The robot's upper body stands on its pelvis through one short post, which you are to design. Heights are from the pelvis block's top face.

- Below: the pelvis block, with a 28 mm bore and four M8 threads on a 46 mm circle, at 45° to straight ahead.
- Above: the waist fork's flat underside, at 41 mm. It has a 28 mm bore and the same four screw positions. The M8 screws come down through the fork and your post into the pelvis.
- Round it: the pelvis cover has an opening 95 mm across, with its rim at 12 mm. Your post should fill that opening, as nothing else covers it.
- Through it: a 3 mm sensor lead with its plug; allow 18 mm.

Both hips can push at their peak together, which bends the post with 660 N m. Dry indoor use. We need 50 a year.

The post is round, with two faces that must be parallel and two pilots that must be in line. I turn it from 42CrMo4 bar, drill it and blacken it.

A 28 mm pilot, 3 mm high, at each end centres pelvis and fork, so the M8 screws only clamp. They pass through 9 mm holes.

The lower part is 94 mm across and 27 mm high. It fills the cover's 95 mm opening and stands 15 mm above its rim. The neck above is 64 mm across, which leaves 4.5 mm outside the screw holes.

With the 20 mm cable bore and the screw holes taken off, 660 N m bends the neck with about 28 MPa. Each M8 screw sees 660 / (4 × 0.0163) = 10 kN, and 35 N m of tightening gives it about 22 kN.

The solid flange makes the post heavy, at about 1.7 kg.

CAD program (build123d, mm):

```python
"""Waist post. z = 0 is the hip pitch axis; the pelvis block's top face, from which the brief counts heights, lies at z = 122."""

import math
from build123d import *

SLIP = 0.03
CLEAR = {2: 2.4, 2.5: 2.9, 3: 3.4, 4: 4.5, 5: 5.5, 6: 6.6, 8: 9, 10: 11}  # ISO 273, medium
LEAD_IN = 0.5
PELVIS_TOP = 122
POST_D, POST_FLANGE_TOP, POST_NECK_D, POST_TOP, WAIST_BORE, WAIST_CIRCLE = 94, 149, 64, 163, 28, 46
CUT = Mode.SUBTRACT
HANGING = (Align.CENTER, Align.CENTER, Align.MAX)


def level(z):
    return Plane.XY.offset(z)


def ring(circle, angles):
    return [(circle / 2 * math.cos(math.radians(a)), circle / 2 * math.sin(math.radians(a))) for a in angles]


def figure(corners, grow=0):
    """A face through corners (u, v) or (u, v, radius), grown outward by grow."""
    points = [c[:2] for c in corners]
    if sum(a[0] * b[1] - a[1] * b[0] for a, b in zip(points, points[1:] + points[:1])) < 0:
        points.reverse()
    face = Face(Wire.make_polygon(points))
    for u, v, radius in (c for c in corners if len(c) == 3):
        face = face.fillet_2d(radius, [face.vertices().sort_by_distance((u, v, 0))[0]])
    return Face(face.outer_wire().offset_2d(grow, Kind.INTERSECTION)) if grow else face


def turned(profile, mode=Mode.ADD, plane=Plane.XY):
    """Revolves a profile of (radius, z) about the plane's z."""
    revolve(plane * Plane.XZ * figure(profile), Axis(plane.origin, plane.z_dir), mode=mode)


def drill(plane, spots, d, depth):
    """Holes into the work, from a plane whose z points out of it."""
    with Locations(plane), Locations(*spots):
        Cylinder(d / 2, depth, align=HANGING, mode=CUT)


WAIST_SCREWS = ring(WAIST_CIRCLE, range(45, 360, 90))

bore, neck, flange = 10, POST_NECK_D / 2, POST_D / 2
pilot = (WAIST_BORE - SLIP) / 2
with BuildPart() as post:
    turned([(bore, POST_TOP + 3), (pilot - LEAD_IN, POST_TOP + 3), (pilot, POST_TOP + 3 - LEAD_IN), (pilot, POST_TOP), (neck, POST_TOP), (neck, POST_FLANGE_TOP),
            (flange - 1, POST_FLANGE_TOP), (flange, POST_FLANGE_TOP - 1), (flange, PELVIS_TOP), (pilot, PELVIS_TOP), (pilot, PELVIS_TOP - 3 + LEAD_IN),
            (pilot - LEAD_IN, PELVIS_TOP - 3), (bore, PELVIS_TOP - 3)])
    drill(level(POST_TOP), WAIST_SCREWS, CLEAR[8], POST_TOP - PELVIS_TOP)

result = post.part
```
